- Closes a groove round a robot's forearm, through which a spanner reaches eight screws.
- Groove: 4.5 mm wide, 54 mm across at the bottom, between two shoulders 72 mm across.
- Screws: eight M3 hexagon heads on a 63 mm circle, at 22.5° and every 45° from there. Their washers reach radius 34.5 and the corners of the heads 34.7; neither may be pressed.
- Fitting: it waits on the 72 mm tube beside the groove until the screws are tight, and comes off again for service without tools that could scratch paint.
- Keeps out dust and splashes; sees some grease.
- No load except a hand's grip, which must not push it in.
- Quantity: 2,000 a year.

It has to pass over a 72 mm tube and then sit in a groove, so it must stretch: moulded NBR, which also stands grease.

The rim is 4.8 mm wide, 0.3 mm more than the groove, and 1.2 mm thick. Its inside is 69.8 mm across, which clears the washers at 69 mm and the corners of the heads at 69.4 mm. A rim alone would hang over a deep empty groove and give way under a thumb. Eight feet, 2.5 mm wide, therefore reach in to the bottom, with 0.1 mm of squeeze there. They stand at 0° and every 45°, midway between the screws, and miss each washer by more than 7 mm.

While the ring waits on the tube, its feet ride on the surface and the rim stretches by about a quarter, which this rubber bears for a short time. The outside is 72.2 mm across, practically level with the shoulders. One endless piece leaves no joint to leak.

To keep out dust and splashes, the rim must press on both shoulders. Nothing presses a rim that is just as wide as the groove, and one moulded 0.2 mm narrow leaves a slit. The extra width gives 0.3 mm of squeeze, and still 0.1 mm on a narrow one. The feet needn't seal, and are 4.5 mm wide along the arm. The rim is pressed in with the thumbs, and a plastic wedge lifts it out without harm to the paint.

CAD program (FreeCAD, mm):

```python
"""Wrist ring."""

import FreeCAD as App
import Part
from FreeCAD import Vector

FORE_R = 36
FORE_NECK = 27
SPANNER_GAP = 4.5
SEAM_R = 35
SEAM_STRETCH = 0.1
RIM_SQUEEZE = 0.3  # the rim is moulded so much wider than the gap, half on each side, to press on both shoulders


SCREW_ANGLES = tuple(22.5 + 45 * k for k in range(8))  # of the small coupling


def ring(inner, outer, low, high):
    base = Vector(0, 0, low)
    return Part.makeCylinder(outer, high - low, base).cut(Part.makeCylinder(inner, high - low, base))


def make_wrist_ring():  # closes the spanner's gap
    cover = ring(SEAM_R - SEAM_STRETCH, FORE_R + 0.1, -RIM_SQUEEZE / 2, SPANNER_GAP + RIM_SQUEEZE / 2)
    foot = Part.makeBox(SEAM_R - FORE_NECK + 2 * SEAM_STRETCH, 2.5, SPANNER_GAP, Vector(FORE_NECK - SEAM_STRETCH, -2.5 / 2, 0))
    count = len(SCREW_ANGLES)
    feet = [foot.rotated(Vector(0, 0, 0), Vector(0, 0, 1), 360 / count * k) for k in range(count)]  # feet between the screws
    return cover.multiFuse(feet).removeSplitter()


result = make_wrist_ring()
Part.show(result)
```
